We need the piece that clamps a regulator's diaphragm to its plate and pushes the main valve open.

Measure up from the plate's upper face. The plate has a 4.1 mm hole and is 5 mm thick there. On it lies rubber 2 mm thick with a 6 mm hole, to be squeezed to 1.6 mm and made gas-tight. The valve's pin, 1.2 mm in diameter, ends at 16.6 mm; leave 1.5 mm of free travel before contact. The way to it is a 7.5 mm bore whose mouth lies in a flat face at 6.4 mm. The moving group must stop against that face after rising 2.3 mm.

The pin pushes back with up to 60 N. At the stop, the load spring can press with about 610 N. The joint is never opened again. Yearly need: 20,000.

Because the joint is permanent, the piece is its own rivet. It is made of C260 brass, which is ductile enough to head over. It can be headed or turned.

The 4 mm tail passes through the plate and is closed to a 6 mm head, 1.5 mm thick. Where the tail meets the 6 mm shank, a shoulder lands on the plate. That shoulder fixes the rubber's squeeze at 1.6 mm, however hard the rivet is set. It carries 610 N on 15 mm², or 41 MPa.

A 12 mm flange, 2.5 mm thick, clamps the rubber. Its top lies at 4.1 mm and so meets the stop face after 2.3 mm; it is wide enough to span the 7.5 mm bore. The shank continues through that bore to 15.1 mm, leaving 1.5 mm to the pin. Its end and the flange are rounded by 0.3 mm.

CAD program (OpenSCAD, mm):

```openscad
// Centre pad.

$fn = 96;

EDGE = 0.3;
BELL_FACE = -25;
SEAT_Z = -4;
SLACK = 1.5;
PIN_L = 6;
SQUEEZED = 1.6;
PLATE_HUB_L = 5;
PAD_D = 12;
PAD_T = 2.5;
PAD_SHANK = 6;
PAD_TAIL = 4;
RIVET_D = 6;
RIVET_T = 1.5;
DIAPHRAGM_Z = BELL_FACE - SQUEEZED;
PAD_NOSE = SEAT_Z - PIN_L - SLACK - DIAPHRAGM_Z;

// quarter round of radius EDGE about [x, z], starting at angle a0
function quarter(x, z, a0) = [
    for (i = [0 : $fn / 4])
        let (a = a0 + i * 360 / $fn)
        [x + EDGE * cos(a), z + EDGE * sin(a)]
];

module pad() {
    rotate_extrude()
        polygon(concat(
            // riveted over the plate
            [
                [0, -PLATE_HUB_L - RIVET_T],
                [RIVET_D / 2, -PLATE_HUB_L - RIVET_T],
                [RIVET_D / 2, -PLATE_HUB_L]
            ],
            // tail
            [
                [PAD_TAIL / 2, -PLATE_HUB_L],
                [PAD_TAIL / 2, 0]
            ],
            // shank below the disc
            [
                [PAD_SHANK / 2, 0],
                [PAD_SHANK / 2, SQUEEZED]
            ],
            // disc
            quarter(PAD_D / 2 - EDGE, SQUEEZED + EDGE, -90),
            quarter(PAD_D / 2 - EDGE, SQUEEZED + PAD_T - EDGE, 0),
            // shank up to the nose
            [[PAD_SHANK / 2, SQUEEZED + PAD_T]],
            quarter(PAD_SHANK / 2 - EDGE, PAD_NOSE - EDGE, 0),
            [[0, PAD_NOSE]]
        ));
}

pad();
```
